The video processor in our small drone gives off 0.8 W in a package 7 mm square, inside a plastic body with slow air movement. It needs help to lose that heat, at next to no mass.

Datum: the centre of the thermal tape on top of the chip, which is 7 x 7 mm, 0.2 mm thick and sticks on both sides. The circuit board lies 1.2 mm below. Another board hangs 5.5 mm above, and a socket with its lead comes down from it over the middle, so keep that space open. Two screw heads stand 1.4 mm proud of that board's underside, at x = -7 and 9, both at y = -0.8.

Two screw bosses, 3.6 mm in diameter, stand at x = -10.4 and 12.4, both at y = -10.5. A socket on the lower board begins at about x = 8. The tape is the only fixing.

200,000 pieces a year.

With 0.8 W and little air, surface area counts most, and it must weigh almost nothing. Aluminium 1050-H14 strip, 0.3 mm thick, conducts well and weighs about 0.35 g here.

The base is 14 mm wide and 23 mm long, set off-centre on the chip so that it passes between the boss on one side and the socket on the other. Both long edges turn up into flanges 3 mm high. They add area without width and stiffen the thin sheet, and the middle stays open for the lead from above. In all, roughly 850 mm² meets the air, against the chip's own 49 mm².

The tape costs little: 0.2 mm at 1.5 W/mK over 49 mm² is 2.7 K/W, or about 2 K. The step to the air costs far more: at about 10 W/m²K, usual where air hardly moves, 850 mm² comes to 118 K/W, or 94 K if all the heat left this way. So the chip also depends on its circuit board and on moving air to carry heat off. The chip's final temperature is to be tested.

A die blanks the strip and a multi-slide turns up the flanges, with a 0.4 mm inner radius.

CAD program (build123d, mm):

```python
"""Heat spreader. An aluminium channel that passes the video processor's heat to the air around it.

The origin is the middle of the base's underside. It lies on top of the tape, at x = -1, y = -2.5 from the tape's centre.
"""

from build123d import *

SPREADER_W = 14
SPREADER_L = 23
SPREADER_T = 0.3
SPREADER_H = 3
SPREADER_R = 0.4

with BuildPart() as part:
    with BuildSketch(Plane.XZ):
        with Locations((0, SPREADER_H)):
            RectangleRounded(SPREADER_W, 2 * SPREADER_H, SPREADER_R + SPREADER_T)
            RectangleRounded(SPREADER_W - 2 * SPREADER_T, 2 * (SPREADER_H - SPREADER_T), SPREADER_R, mode=Mode.SUBTRACT)
            Rectangle(SPREADER_W, SPREADER_H, align=(Align.CENTER, Align.MIN), mode=Mode.SUBTRACT)
    extrude(amount=SPREADER_L / 2, both=True)

result = part.part
```
